- Carries all that holds and contacts one type of instrument cluster, and is lifted out by hand to change type. The complete fixture may weigh 10 kg.
- Datum: x = 0 at the cluster's back, y = 0 its middle; sizes in mm.
- It lies flat on a table and locates on pins of 10 and 12 at (−138, ∓150), in bushes of 15 and 18 outside, 12 long. Two M6 knobs at (−140, −215) and (95, 215) hold it.
- On top: two nests, each on 6 mm dowels at (−6, ±104) and (78, ±180); a contact slide on 6 mm dowels at (−127.3, ±30); two clamps at y = ±170; two stop blocks at (−95.8, ±61); two handles with M6 screws at 130 centres; two seat switches at (31, ±120), with screws at 24 centres along x; a cable duct with screws at (112, −180) and (112, 100); two cable clips with screws at (−74, −213) and (−94, 115).
- Clamps and probes push the cluster with 300 N, 48 above the top face.
- Room: x −190 to 250, y ±260.
- Ten a year.

Weight and stiffness pull against each other here. A plate of 305 × 500 × 12 mm in 6061-T6 weighs 4.9 kg, about half of what may be lifted. Under 300 N at 48 mm, it lets slide and nest part by about 0.03 mm at the contacts' height, which spring probes don't notice.

Twelve millimetres is also the length of the bushes, so they sit in through holes, flush on both faces.

The underside must lie flat. Screws for handles and stop blocks come from below, so their heads sink into seats 11 mm wide and 7 mm deep, which leave 5 mm to clamp. All else that is screwed to the plate has M5 threads, from above.

Dowel holes and bush seats are reamed, with small lead-ins. The positions of nests and slide come from dowels, not from screws in clearance holes. Clamps and stop blocks do without dowels, as rubber pads and adjustable stop screws forgive a few tenths. The plate is routed from flat tooling plate, then finished in a jig. Corners are rounded to 10 mm for the hands.

The model, in OpenSCAD:

```openscad
// Fixture base.

$fn = 96;
eps = 0.01;

SIDES = [-1, 1];  // near and far

CLEAR_6 = 6.6;  // clearance hole
LEAD_IN = 0.5;  // chamfer at the mouth of a seat
HANDLE_HOLES = 130;
BASE_T = 12;
BASE_X = [-170, 135];
BASE_W = 500;
BASE_R = 10;
// point, bush: the pins differ, so the fixture goes on one way only; bushes to DIN 179
ROUND_PIN = [[-138, -150], 15];
DIAMOND_PIN = [[-138, 150], 18];
LOCATORS = [ROUND_PIN, DIAMOND_PIN];
KNOBS = [[-140, -215], [95, 215]];
GRIPS = [[-28, -228], [-28, 228]];  // the handles lie across the centre of gravity
GRIP_SEAT = 11;
GRIP_SEAT_DEEP = 7;
EAR_X = 22;
SHROUD = 10;
CLAMP_Y = 170;
CLAMP_STROKE = 25;
CONTACT_STROKE = 30;
NEST_SCREWS = [[78, 104], [8, 180]];
NEST_DOWELS = [[-6, 104], [78, 180]];
DOWEL_D = 6;
SCREW_D = 5;
SEAT_SWITCH = [31, 120];
SEAT_SWITCH_HOLES = 24;
ANGLE_HOLE_X = 26;
CLAMP_BRACKET_HOLES = 22;
CLAMP_BODY = 60;
CLAMP_ROD = 4.5;
PAD_T = 10;
PAD_SQUEEZE = 2;
CLAMP_X = EAR_X + PAD_SQUEEZE - CLAMP_STROKE - PAD_T - CLAMP_ROD - CLAMP_BODY;
SLIDE_BODY = 77;
SLIDE_NOSE = 16;
SLIDE_HOLES = [24, 34];
SLIDE_DOWEL_Y = 30;
CARRIER_T = 20;
BLOCK_T = 11.8;
BLOCK_GAP = 1;
BLOCK_X = -SHROUD - BLOCK_GAP - CONTACT_STROKE - BLOCK_T;
CARRIER_X = BLOCK_X - CARRIER_T;
SLIDE_X = CARRIER_X - SLIDE_NOSE - SLIDE_BODY;
STOP_SCREW_Y = 61;
STOP_SCREW_L = 80;
STOP_SCREW_IN = 12;
STOP_BLOCK_L = 30;
STOP_BLOCK_HOLES = 16;
STOP_BLOCK_X = CARRIER_X + CONTACT_STROKE + STOP_SCREW_IN - STOP_SCREW_L + STOP_BLOCK_L / 2;
// a lead rolls in a U from its gland on the carrier to its clip on the base
LOOM_CLIP = [-74, -202];
COAX_CLIP = [-94, 126];
CLIP_REACH = 11;
TRAY = [112, -40];
TRAY_SCREWS = [-140, 140];

function grid(dx, dy, x = 0, y = 0) =
    [for (i = SIDES, j = SIDES) [x + i * dx / 2, y + j * dy / 2]];

function pair(point, spacing) =
    [for (s = SIDES) [point[0], point[1] + s * spacing / 2]];

CLAMP_FEET = [for (s = SIDES) each pair([CLAMP_X - ANGLE_HOLE_X, s * CLAMP_Y], CLAMP_BRACKET_HOLES)];
SLIDE_MIDDLE = SLIDE_X + SLIDE_BODY / 2;
SLIDE_FEET = grid(SLIDE_HOLES[0], SLIDE_HOLES[1], SLIDE_MIDDLE);
SLIDE_DOWELS = pair([SLIDE_MIDDLE, 0], 2 * SLIDE_DOWEL_Y);
NEST_FEET = [for (s = SIDES, p = NEST_SCREWS) [p[0], s * p[1]]];
NEST_PINS = [for (s = SIDES, p = NEST_DOWELS) [p[0], s * p[1]]];
SEAT_SWITCH_FEET = [for (s = SIDES, k = SIDES) [SEAT_SWITCH[0] + k * SEAT_SWITCH_HOLES / 2, s * SEAT_SWITCH[1]]];
TRAY_FEET = [for (v = TRAY_SCREWS) [TRAY[0], TRAY[1] + v]];
GRIP_SCREWS = [for (p = GRIPS, s = SIDES) [p[0] + s * HANDLE_HOLES / 2, p[1]]];
STOP_BLOCK_FEET = [for (s = SIDES, k = SIDES) [STOP_BLOCK_X + k * STOP_BLOCK_HOLES / 2, s * STOP_SCREW_Y]];
CLIP_FEET = [for (clip = [LOOM_CLIP, COAX_CLIP]) [clip[0], clip[1] - CLIP_REACH]];

// Round holes in the outline.
module holes(d, points) {
    for (p = points)
        translate(p) circle(d = d);
}

module lead_in(d, points, z) {
    for (p = points)
        translate([p[0], p[1], z - LEAD_IN])
            cylinder(r1 = d / 2, r2 = d / 2 + LEAD_IN + eps, h = LEAD_IN + eps);
}

// Round seats, sunk into the underside.
module bore(d, depth, points) {
    for (p = points)
        translate([p[0], p[1], -BASE_T - eps])
            cylinder(d = d, h = depth + eps);
}

module outline() {
    difference() {
        translate([(BASE_X[0] + BASE_X[1]) / 2, 0])
            offset(r = BASE_R)
                square([BASE_X[1] - BASE_X[0] - 2 * BASE_R, BASE_W - 2 * BASE_R], center = true);
        for (locator = LOCATORS)
            holes(locator[1], [locator[0]]);
        holes(CLEAR_6, concat(KNOBS, GRIP_SCREWS, STOP_BLOCK_FEET));
        holes(DOWEL_D, concat(NEST_PINS, SLIDE_DOWELS));
        holes(SCREW_D, concat(CLAMP_FEET, SLIDE_FEET, NEST_FEET, SEAT_SWITCH_FEET, TRAY_FEET, CLIP_FEET));
    }
}

module fixture_base() {
    difference() {
        translate([0, 0, -BASE_T])
            linear_extrude(height = BASE_T)
                outline();
        for (locator = LOCATORS)
            lead_in(locator[1], [locator[0]], 0);
        lead_in(DOWEL_D, concat(NEST_PINS, SLIDE_DOWELS), 0);
        bore(GRIP_SEAT, GRIP_SEAT_DEEP, concat(GRIP_SCREWS, STOP_BLOCK_FEET));
    }
}

fixture_base();
```
